Datum: floor under the car's middle; x forward, y left, z up; mm.
- Visible upper body of a toy SUV; 100,000 a year.
- A floor moulding meets it along (x, z): -28.3, 114; -19.5, 101.5; 30, 101.5; 35.3, 114; 58, 114; 62, 112. Two 2.3 mm screws rise from it at x -42 and 50, y 0.
- Cemented on by pegs:
  - mirrors: 3.1 peg at 18.4, ±29.2, 122.4
  - grille and headlamps: 2.3 pegs at z 117.1; grille seat x 72.5, y ±8; headlamp seats x 71.5, y ±17.2
  - side lamps: 1.9 pegs at x 64.4, z 117.2 and x -58.5, z 120
  - roof rack: 1.9 pegs at x -40 and 4, y ±17.7
  - spare wheel: 3.4 pegs at (y, z) -17.6, 118.5; -5.6, 118.5; -11.6, 136; seat at x -69
- A one-piece window insert enters from below, located at x -42 and 6.
- A child lifts the car by it: 7 N.
- Moulds may have four slides.

The shell must carry many small pieces and survive play, so it is injection moulded in ABS, which also takes paint, with a 1.3 mm wall. Four slides form sides, nose and tail, because the peg holes and windows there lie across the draw. The cabin leans inward toward the roof and leaves the core easily.

Two posts hang from the inside of the shell to meet the floor's screws. When the car is lifted level the rear one takes the more, 7 x 50 / 92 = 3.8 N, in a hole 7.6 mm deep. The rear post has a 5.4 mm collar under the roof, and a short peg of the same size stands at x 6; these locate the windows.

The spare wheel hangs well behind the tail, so three bosses reach out to x -69. The rear window stops at about y -6.7, which leaves solid wall behind the top boss at y -11.6.

Door and bonnet seams are grooves 0.6 wide and only 0.3 deep, so 1.0 mm of wall remains under them.

The part in build123d (millimetres):

```python
"""Body shell."""

from functools import cache
from math import atan2, cos, radians, sin, tan
from build123d import *

SIDES = (1, -1)
PLAY = 0.1
PILOT_23 = 1.8
BOSS_D = 4.8
PEG_D = 2.4
LOWER_ROWS = ((99, -65, 73, 30.4, 1.4, 3, 4, 7, 11), (113, -64.5, 72.7, 30.2, 1.4, 3, 4, 7, 11), (120.5, -63.8, 72.3, 29.8, 1.5, 3, 4, 7, 11),
              (123, -61, 70.8, 27, 1.8, 3, 4, 7, 10), (124.6, -54, 65, 21, 2, 3, 3.5, 7, 9), (126.4, -40, 44, 10, 1.5, 2, 2, 5, 5))
CABIN_ROWS = ((117, -63.4, 39.5, 29.3, 1.3, 3, 5.5, 8, 3.6), (126, -62.2, 36, 28.7, 1.7, 3, 5.5, 8, 3.6), (139.8, -58.3, 30.2, 25, 2.4, 3, 5, 7, 3.6),
              (142.2, -54, 28, 23.8, 2.4, 2.6, 5, 6, 3.6), (144.2, -38, 15, 20.5, 2.2, 2, 4, 6, 4), (145, -22, -1, 9, 1, 1, 1.5, 4, 4))
SHOULDER_LINE = ((-80, 114), (-28.3, 114), (-19.5, 101.5), (30, 101.5), (35.3, 114), (58, 114), (62, 112), (80, 112))  # where shell and floor meet
SIDE_WINDOWS = (((-2.7, 126.6), (20.6, 126.6), (17, 137.8), (-3.6, 138.2)), ((-23.4, 126.6), (-8.2, 126.6), (-8.4, 138.1), (-17.5, 137.9), (-20.6, 136.8), (-22.4, 134)))
DOOR_LINE = ((-15.5, 99), (-24, 113), (-25, 125), (-23.4, 136), (-19, 139.3), (-6, 140), (18.6, 139.2), (23.2, 126), (24.4, 116), (24.4, 99))
QUARTER_LINE, PILLAR_X, BELT_Z = ((-43.2, 126.2), (-39.6, 136.6), (-52.6, 136.6), (-56.6, 126.2)), -5.3, 125.2
SCREEN, REAR_WINDOW = ((24.6, 127.1), (21.2, 139.2)), ((18.5, 126.5), (15.5, 137))
SHELL_T = 1.3
SEAM = (0.6, 0.3)
GRILLE_X, GRILLE_Z, GRILLE, GRILLE_PEG_Y, HEADLAMP_Y, HEADLAMP_D = 72.5, 117.1, (25, 5.6), 8, 17.2, 5.4
LAMPS = {"indicator": (117.2, ((58.5, 29), (61.5, 28), (64.5, 26.5), (67, 24.3), (68.8, 22.2)), (1.7, 2.2, 2.5, 2.5, 2), 0.8),
         "tail lamp": (120, ((-54, 28.6), (-56, 27.8), (-58.2, 26.4), (-60, 24.5), (-61.2, 22.4)), (1, 2.7, 3.3, 3.3, 2.4), 0.85)}  # z, stations, half heights, bulge
RACK_PEG_D, LAMP_PEG_D, LAMP_PEG_END, MIRROR_PEG_D = 2, 2, 21.8, 3.2
MIRROR_AT = (18.4, 29.2, 122.4)
SPARE_AT = (-72.7, -11.6, 126.3)
SPARE_PEGS, SPARE_PEG, SPARE_BACK = ((-6, -7.8), (6, -7.8), (0, 9.7)), (3.4, 6), -69  # from the cover's middle; a peg's size, and the face of its boss
RACK_Y = 19.4
RACK_W = 3.4
RACK_FEET = ((-40, 144), (4, 144.6))
SHELL_POSTS = (-42, 50)
GLASS_PEGS = (-42, 6)
GLASS_SEAT_D = 5.4


def poly(points, r=0):
    """A face through points, with its corners rounded."""
    turn = sum(a[0] * b[1] - b[0] * a[1] for a, b in zip(points, [*points[1:], points[0]]))
    face = Face(Wire.make_polygon(points if turn > 0 else points[::-1]))
    return face.fillet_2d(r, face.vertices()) if r else face


def rect(xs, ys, r=0):
    return poly([(xs[0], ys[0]), (xs[1], ys[0]), (xs[1], ys[1]), (xs[0], ys[1])], r)


def about(middle, size):
    return middle - size / 2, middle + size / 2


def both(half):
    return -half, half


def symmetric(rows):
    """An outline from the rows (half width, height) of its one side."""
    return [*rows, *[(-w, h) for w, h in rows[::-1]]]


def drawn(face, axis, start, end, draft=0):
    """A sketch in the two other coordinates, extruded along axis from start to end and narrowing by draft."""
    plane, way = {"x": (Plane.YZ, 1), "y": (Plane.XZ, -1), "z": (Plane.XY, 1)}[axis]
    rise = Vector(0, 0, abs(end - start))
    solid = Solid.extrude(face, rise)
    if draft:
        solid = solid.draft([f for f in solid.faces() if abs(f.normal_at().Z) < 0.01], Plane.XY, draft)
    if (end - start) * way < 0:
        solid = solid.mirror(Plane.XY)
    return solid.moved(plane.location * Pos(0, 0, start * way))


def block(xs, ys, zs, draft=0, r=0):
    return drawn(rect(xs, ys, r), "z", *zs, draft)


def rod(start, end, d, draft=0):
    """A round boss, pin or hole that narrows from start to end by draft."""
    way = Vector(end) - Vector(start)
    plane = Plane(start, z_dir=way)
    if draft:
        return Solid.make_cone(d / 2, d / 2 - way.length * tan(radians(draft)), way.length, plane)
    return Solid.make_cylinder(d / 2, way.length, plane)


def post(at, zs, d, draft=0.6):
    return rod((*at, zs[0]), (*at, zs[1]), d, draft)


def pilot(at, zs):
    """A deep, tapered hole for a 2.3 mm thread-forming screw."""
    return post(at, zs, PILOT_23 + 0.1, 0.7)


def cross(at, ys, d, draft=0):
    """A round feature along y through the point (x, z)."""
    return rod((at[0], ys[0], at[1]), (at[0], ys[1], at[1]), d, draft)


def dome(d, high, at, axis, under=0.5):
    """A spherical cap on a short foot."""
    sphere = (d * d / 4 + high * high) / (2 * high)
    half = atan2(d / 2, sphere - high) / 2
    foot = Wire.make_polygon([(0, 0, high), (0, 0, -under), (d / 2, 0, -under), (d / 2, 0, 0)], close=False)
    arc = Edge.make_three_point_arc((d / 2, 0, 0), (sphere * sin(half), 0, high - sphere * (1 - cos(half))), (0, 0, high))
    return Solid.revolve(Face(Wire([*foot.edges(), arc])), 360, Axis.Z).moved(Plane(at, z_dir=axis).location)


def mirrored(solids, plane=Plane.XZ):
    return [*solids, *[s.mirror(plane) for s in solids]]


def flowing(rings):
    """A smooth loft guided by rings. A ring lists points on its outline, and between them the corners that its curves bend toward."""
    rings = [[Vector(p) for p in [*ring, ring[0]]] for ring in rings]
    joints = [rings[0], *[[(p + q) / 2 for p, q in zip(a, b)] for a, b in zip(rings[1:-2], rings[2:-1])], rings[-1]]
    bands = list(zip(joints, rings[1:-1], joints[1:])) or [rings]
    spans = range(0, len(rings[0]) - 1, 2)
    faces = [Face.make_bezier_surface([ring[k:k + 3] for ring in band]) for band in bands for k in spans]
    caps = [Face(Wire([Edge.make_bezier(*ring[k:k + 3]) for k in spans])) for ring in (rings[0], rings[-1])]
    return Solid(Shell(faces + caps))


def mound(at, length, width, zs, angle=0):
    """A wiper: a stadium in plan, rounded over to its crest."""
    high, crown, rings = zs[1] - zs[0], min(0.55 * width, 0.6 * (zs[1] - zs[0])), []
    run = min(high, length - width) * 0.35
    for z, short, r in ((0, 0, width / 2), (high - 2 * crown, 0.15 * run, 0.47 * width), (high - 0.1 * crown, run, 0.45 * width), (high, run + 0.5 * width, 0.08 * width)):
        x = max(length / 2 - short - r, 0.2)
        end = [(x, -r), (x + r, -r), (x + r, 0), (x + r, r), (x, r), (0, r)]
        rings.append([(s * u, s * v, max(z, 0.2 * high * bool(rings))) for s in SIDES for u, v in end])
    return flowing(rings).moved(Pos(*at, zs[0]) * Rot(0, 0, angle))


def panels(start, guide, end, count):
    """One curve of a ring as count shorter ones."""
    point = lambda u, v: start * ((1 - u) * (1 - v)) + guide * (u + v - 2 * u * v) + end * (u * v)
    return [point(k / count, (k + j) / count) for k in range(count) for j in (0, 1)]


def plan(row, t=0, z=0):
    """The ring of the body's outline at one height: four bowed sides and four round corners, t inside the skin."""
    _, rear, front, half, bow, rear_bow, front_bow, rear_r, front_r = row
    rear, front, half = rear + t, front - t, half - t
    a, b, y = rear + rear_bow, front - front_bow, half - bow
    rear_r, front_r = max(rear_r - 0.8 * t, 1), max(front_r - 0.8 * t, 1)
    guide = lambda crown, corner, f: Vector(corner) + (Vector(crown) - Vector(corner)) * 2 / (1 + f)
    nose, tail = guide((front, 0, z), (b, 0, z), front_r / y), guide((rear, 0, z), (a, 0, z), rear_r / y)
    flank = guide(((a + b) / 2, half, z), ((a + b) / 2, y, z), (rear_r + front_r) / (b - a))
    left = []
    for corner, r, before, after in ((Vector(b, y, z), front_r, nose, flank), (Vector(a, y, z), rear_r, flank, tail)):
        left += [corner + (before - corner).normalized() * r, corner, corner + (after - corner).normalized() * r, after]
    ring = [*left, *[Vector(p.X, -p.Y, z) for p in left[-2::-1]], nose, left[0]]
    return [p for k, count in enumerate((1, 6, 1, 3, 1, 6, 1, 3)) for p in panels(*ring[2 * k:2 * k + 3], count)]


@cache
def skin(rows, t=0):
    """The solid through plan rows, or with a wall t the room in it, which runs out below."""
    rings = []
    for k, row in enumerate(rows):
        a, b = rows[max(k - 1, 0)], rows[min(k + 1, len(rows) - 1)]
        flat = sin(atan2(a[3] - b[3], b[0] - a[0])) if k else 1
        rings.append(plan(row, t, row[0] - t * flat))
    return flowing(rings)


def under_shoulder(t=0):
    outline = poly([(-80, 80), *SHOULDER_LINE, (80, 80)])
    return drawn(Face(outline.outer_wire().offset_2d(-t, Kind.INTERSECTION)) if t else outline, "y", -40, 40)


def seam(points, r):
    """A panel's outline as a band."""
    panel = poly(points, r)
    return Face(panel.outer_wire().offset_2d(SEAM[0]), [panel.outer_wire()])


@cache
def lamp_stations(name):
    """Points just under the skin at the body's corner that a lamp follows, each with the way along it."""
    z, stations = LAMPS[name][:2]
    ring = plan(LOWER_ROWS[2], 0.4, z)
    line = Wire([Edge.make_bezier(*[*ring, ring[0]][k:k + 3]) for k in range(0, len(ring), 2)])
    points = [line.closest_points(Vector(x, y, z))[0] for x, y in stations]
    return [(p, line.tangent_at(line.param_at_point(p))) for p in points]


def lamp_peg(name):
    at = lamp_stations(name)[2][0]
    return (at.X, at.Z), at.Y


@cache
def body_shell_parts():
    """The shell's outside with its seams, windows and seats, and the room in it."""
    wide, deep = SEAM
    (mx, my, mz), roof = MIRROR_AT, CABIN_ROWS[-1][0]
    spare_seats = [(SPARE_AT[1] + y, SPARE_AT[2] + z) for y, z in SPARE_PEGS]
    side_seams = [seam(DOOR_LINE, 3), seam(QUARTER_LINE, 1), rect(about(PILLAR_X, wide), (99, 140.2)), rect((-25.2, 23.4), about(BELT_Z, wide))]
    seams = mirrored([drawn(face, "y", 21.2, 32) for face in side_seams]) + [drawn(seam([(-52, 115.5), (-45.5, 115.5), (-45.5, 121), (-52, 121)], 1.5), "y", 25, 32)]
    seams += [drawn(seam([(42.6, 0), (41.6, 14), (38, 25.4), (56, 23.8), (66, 19), (68.2, 10), (68.2, -10), (66, -19), (56, -23.8), (38, -25.4), (41.6, -14)], 1.2), "z", 121, 127.2)]
    seams += mirrored([drawn(poly([(38, 25.1), (38, 25.1 + wide), (33.6, 25.5 + wide), (33.6, 25.5)]), "z", 121, 124)])  # from the bonnet to the screen's pillars
    seams += [drawn(seam([(-53.4, 17.4), (-38, 20), (-10, 21), (21, 20), (24.4, 9), (24.4, -9), (21, -20), (-10, -21), (-38, -20), (-53.4, -17.4)], 2.5), "z", 140.6, roof + 1)]
    seams += [drawn(seam(symmetric([(20, 110), (20, 126), (16.8, 138.2)]), 2), "x", -70, -54)]
    seams += [block((-8, 17), about(y, 1.2), (142, roof + 1)) for y in (-9, 0, 9)] + [block((61.5, 66), both(15), (121, 127), 0, 1.5)]
    with BuildPart() as grooves:
        add(seams)
        add([skin(LOWER_ROWS, deep), skin(CABIN_ROWS, deep)], mode=Mode.SUBTRACT)
    with BuildPart() as surround:
        add(drawn(rect(both(21), about(GRILLE_Z, 8.6), 4), "x", 67, 75, 3))
        add(post((GRILLE_X - 118.6, 0), (110, 125), 240, 0), mode=Mode.INTERSECT)
    with BuildPart() as outer:
        add([skin(LOWER_ROWS), skin(CABIN_ROWS)])
        add(grooves.part, mode=Mode.SUBTRACT)
        add([surround.part, *mirrored([cross((mx, mz), (26.5, my), MIRROR_PEG_D + 2, 3), dome(3.4, 0.8, (33.6, 30, 117.1), (0, 1, 0), 1), drawn(rect((-0.8, 5.6), about(121.1, 2.2), 0.8), "y", 27.8, 30, 8)])])
        add([post((x, s * (RACK_Y - RACK_W / 2)), (141, z), 4.4, 5) for x, z in RACK_FEET for s in SIDES])
        add([rod((-57, *at), (SPARE_BACK, *at), SPARE_PEG[0] + 2.8, 1.5) for at in spare_seats] + [block((-57.4, -55), both(4.4), (139.6, 141.7), 8, 1)])
        add([mound((x, y), 9, 1.2, (124, z), angle) for x, y, z, angle in ((37.3, 0, 127.3, 80), (35.8, 14, 126.6, 98), (35.8, -14, 126.6, 62))])  # wipers
        add(under_shoulder(), mode=Mode.SUBTRACT)
        add(window_cuts(), mode=Mode.SUBTRACT)
        holes = [rod((GRILLE_X, y, GRILLE_Z), (66, y, GRILLE_Z), PEG_D) for y in (GRILLE_PEG_Y, HEADLAMP_Y)] + [rod((GRILLE_X - 1, HEADLAMP_Y, GRILLE_Z), (76, HEADLAMP_Y, GRILLE_Z), HEADLAMP_D + 0.8, -5)]
        holes += [cross((mx, mz), (my, 25), MIRROR_PEG_D), *[cross(lamp_peg(name)[0], (33, LAMP_PEG_END - 0.3), LAMP_PEG_D) for name in LAMPS], *[post((x, RACK_Y - RACK_W / 2), (z, 139), RACK_PEG_D, 0) for x, z in RACK_FEET]]
        add([*mirrored(holes), drawn(rect(both(GRILLE[0] / 2 + 0.1), about(GRILLE_Z, GRILLE[1] + 0.2), 1), "x", GRILLE_X, 76), *[rod((SPARE_BACK, *at), (-56, *at), SPARE_PEG[0] + PLAY, 0.5) for at in spare_seats]], mode=Mode.SUBTRACT)
    deck = SHOULDER_LINE[0][1]
    with BuildPart() as room:
        add([skin(LOWER_ROWS, SHELL_T), skin(CABIN_ROWS, SHELL_T)])
        add([post((x, 0), (deck, roof), BOSS_D - 0.2, -0.5) for x in SHELL_POSTS] + [post((x, 0), (140.2, roof), GLASS_SEAT_D, 0) for x in GLASS_PEGS], mode=Mode.SUBTRACT)
        add([pilot((x, 0), (deck - 1, deck + 7.6)) for x in SHELL_POSTS])
    return outer.part, room.part


def window_cuts():
    # the rear window ends behind the spare cover, where the shell carries the cover's top peg
    rear = [*REAR_WINDOW, *[(SPARE_AT[1] + 5, z) for _, z in REAR_WINDOW[::-1]]]
    return [*mirrored([drawn(poly(points, 1), "y", 19, 33, -1) for points in SIDE_WINDOWS]), drawn(poly(symmetric(SCREEN), 1.5), "x", 21, 40, -1), drawn(poly(rear, 2), "x", -52, -66, -1)]


outer, room = body_shell_parts()
with BuildPart() as shell:
    add(outer)
    add(room, mode=Mode.SUBTRACT)

result = shell.part
```
